- Serves a classroom lift kit twice: once as the base on the desk, once as the lifting platform.
- Datum: centre of the plate, x across, y along.
- Pegs may enter from either face at every crossing of a 10 mm grid, x from -30 to 30 and y from -50 to 50.
- Each peg is a cross, 7.28 mm over its stiff arms and 7.39 over its springs. A 7.7 collar seats 1.8 below the entry face. 7.7 beads must spring out with their crests 8.15 below that face.
- Other pieces lie alongside on the same grid: stay within 70 x 110 x 10 mm.
- As the platform it stands on two pegs at (20, 20) and (20, -20), with 1 N on a far corner at x = -35.
- Pupils push pegs in and pull them out by hand, indoors.
- 40,000 a year.

The plate is mostly holes, 77 of them, and has to stay flat and grip every peg alike. I mould it in ABS, 69.8 x 109.8 x 9.8, which leaves 0.2 to a neighbour on the grid.

Each hole is a ring with a straight 7.3 bore, so the springs press with 0.09 of interference. A mouth 1.8 deep at each face takes the collar, and a small cone behind the bore gives the beads their seat. Both ends are the same, so either face can be up.

A solid slab would sink between the holes. I pocket it from both faces, 4.3 deep, down to a 1.2 web in the middle. The rings are 10.1 across on a 10 pitch, so they run into each other and carry the corner load of about 1 N x 55 mm to the pegs. Equal pockets on both sides cool alike and limit warping.

The mould parts at the web and pulls straight, with 1.5 degrees of draft on walls and pockets. The gate is on a short side.

The model, in build123d:

```python
"""Plate."""

from functools import cache
from build123d import *

PITCH = 10
PLAY = 0.2  # between neighbouring pieces
SECTION = PITCH - PLAY  # width and thickness of every beam
DRAFT, KIT_DRAFT = 0.75, 1.5  # housings; beams, frames and plates
BORE = 7.3  # straight, where the pins grip
MOUTH = 7.85  # leaves the thinnest wall that fills
MOUTH_RIM, MOUTH_FLOOR = 8.4, 7.75
MOUTH_DEPTH = 1.8
LEAD_IN = 0.3
KIT_WALL = 1
RING_D = 10.1  # neighbouring rings run into each other
WEB = 1.2  # between the pockets of the two faces
POCKET_TIP = 1.1  # taken off each sharp corner of a pocket so that its core has no knife edge
PLATE_HOLES = (7, 11)
PLATE_CORNER_R = 0.5
CATCH_W, CATCH_L = 0.1, 0.15  # the cone at each end of a bore, on which a bead seats
X = Vector(1, 0, 0)
Z = Vector(0, 0, 1)


def level(z):
    return Plane.XY.offset(z)


def row(count):
    return [(i - (count - 1) / 2) * PITCH for i in range(count)]


def turned(*profile):
    """A solid of revolution about Z through points (radius, z), closed along the axis."""
    with BuildPart() as body:
        with BuildSketch(Plane.XZ):
            with BuildLine():
                Polyline((0, profile[0][1]), *profile, (0, profile[-1][1]), close=True)
            make_face()
        revolve(axis=Axis.Z)
    return body.part


def drafted(outline, height, angle=DRAFT):
    """An outline extruded along Z, narrowing by its draft as it goes."""
    with BuildPart() as body:
        extrude(outline, amount=abs(height), dir=Z * height)
        if angle:
            draft(body.faces().sort_by(Axis.Z)[1:-1], Plane(outline.face().center(), X, Z * height), angle)
    return body.part


def mouth(face, way):
    """Profile of a hole from its face inward: a bevelled rim, the mouth, and the lead-in to the bore."""
    profile = [(MOUTH_RIM / 2, 0), (MOUTH / 2, LEAD_IN), (MOUTH_FLOOR / 2, MOUTH_DEPTH), (BORE / 2 + CATCH_W, MOUTH_DEPTH), (BORE / 2, MOUTH_DEPTH + CATCH_L)]
    return [(r, face + way * z) for r, z in profile]


@cache
def kit_hole():
    return turned(*mouth(-SECTION / 2, 1), *mouth(SECTION / 2, -1)[::-1])


def perforated(outline, inner, holes):
    """Rings between thin walls, pocketed from both faces down to a middle web."""
    with BuildSketch(level(SECTION / 2)) as pockets:
        add(inner)
        with Locations(*holes):
            Circle(RING_D / 2, mode=Mode.SUBTRACT)
    cores = [drafted(f.chamfer_2d(POCKET_TIP, POCKET_TIP, cusps(f)), (WEB - SECTION) / 2, KIT_DRAFT) for f in pockets.sketch.faces() if f.area > 2]
    with BuildPart() as body:
        add([drafted(outline, way * SECTION / 2, KIT_DRAFT) for way in (-1, 1)])
        add(cores + [core.mirror(Plane.XY) for core in cores] + [Pos(hole) * kit_hole() for hole in holes], clean=False, mode=Mode.SUBTRACT)
    return body.part


def cusps(face):
    """The corners of a pocket where a ring runs into a wall or another ring."""
    ends = [(e @ t, e % t * (1 - 2 * t)) for e in face.edges() for t in (0, 1)]
    return [v for v in face.vertices() if Vector.get_angle(*(way for end, way in ends if (end - Vector(v)).length < 1e-4)) < 60]


holes = PLATE_HOLES
corner = PLATE_CORNER_R

size = [n * PITCH - PLAY for n in holes]
with BuildSketch() as outline:
    RectangleRounded(*size, corner)
with BuildSketch() as inner:
    Rectangle(*(s - 2 * KIT_WALL - PLAY for s in size))
    if corner > KIT_WALL:
        fillet(inner.vertices(), corner - KIT_WALL)

result = perforated(outline.sketch, inner.sketch, [(x, y) for x in row(holes[0]) for y in row(holes[1])])
```
